- Two of these stand on a splash cover's roof, left and right of a cable opening. They hold the sheet-metal foot of a terminal box, and form two sides of a kerb that keeps coolant out of the opening.
- Datum: the opening's centre, and the roof's upper face. The roof is 2 mm steel sheet.
- Opening: 58 mm wide, 78 long.
- Box foot: an upturned pan whose side flanges, 2 mm thick, have inner faces 42.5 mm either side of centre. Each has holes for three M3 x 8 screws, 5 mm above the roof, at -36, 0 and 36 mm along its length. Inside, the pan is 104 mm long.
- Kerb ends: two cross bars 6 mm wide, 65 long, their outer faces 48 mm from centre.
- Load: the box's weight, and the pull of two plugs.
- Coolant and chips. The box comes off for service.
- 400 a year.

The box's screws come in sideways and need a thread, and the roof needs a kerb. A solid bar does both. I saw it from bright 10 mm square S235, which is straight enough to use as it comes and welds to the roof.

The 10 mm section fills the space between the pan's flange and the cross bars' ends: its faces are 42.5 and 32.5 mm from centre. The inner face is 3.5 mm outside the opening, which leaves sheet to weld on. A length of 96 mm ends flush with the cross bars, so the kerb closes at its corners, and leaves 4 mm free at each end inside the pan.

Three M3 threads run through the bar at half its height, 36 mm apart. An M3 x 8 screw has 6 mm of thread in it after the flange, twice its diameter. The threads are drilled and tapped before welding: their axis is only 5 mm above the roof, which runs on more than 200 mm beyond the left bar and leaves no room for a chuck or a tap wrench. Spare M3 screws stay in them during welding, to keep spatter out.

The model, in OpenSCAD:

```openscad
// Support bar. Origin: the middle of its underside, which stands on the roof
// 37.5 mm to the left or right of the opening's centre.

$fn = 96;

BAR = 10;
BAR_L = 96;
BAR_SCREWS = [-36, 0, 36];
eps = 0.01;

// A through bore, down from the face at z = 0.
module bore(d, depth) {
    translate([0, 0, -depth - eps])
        cylinder(d = d, h = depth + 2 * eps);
}

module bar() {
    difference() {
        translate([-BAR / 2, -BAR_L / 2, 0])
            cube([BAR, BAR_L, BAR]);
        for (y = BAR_SCREWS)
            translate([BAR / 2, y, BAR / 2])
                rotate([0, 90, 0])
                    bore(3, BAR);
    }
}

bar();
```
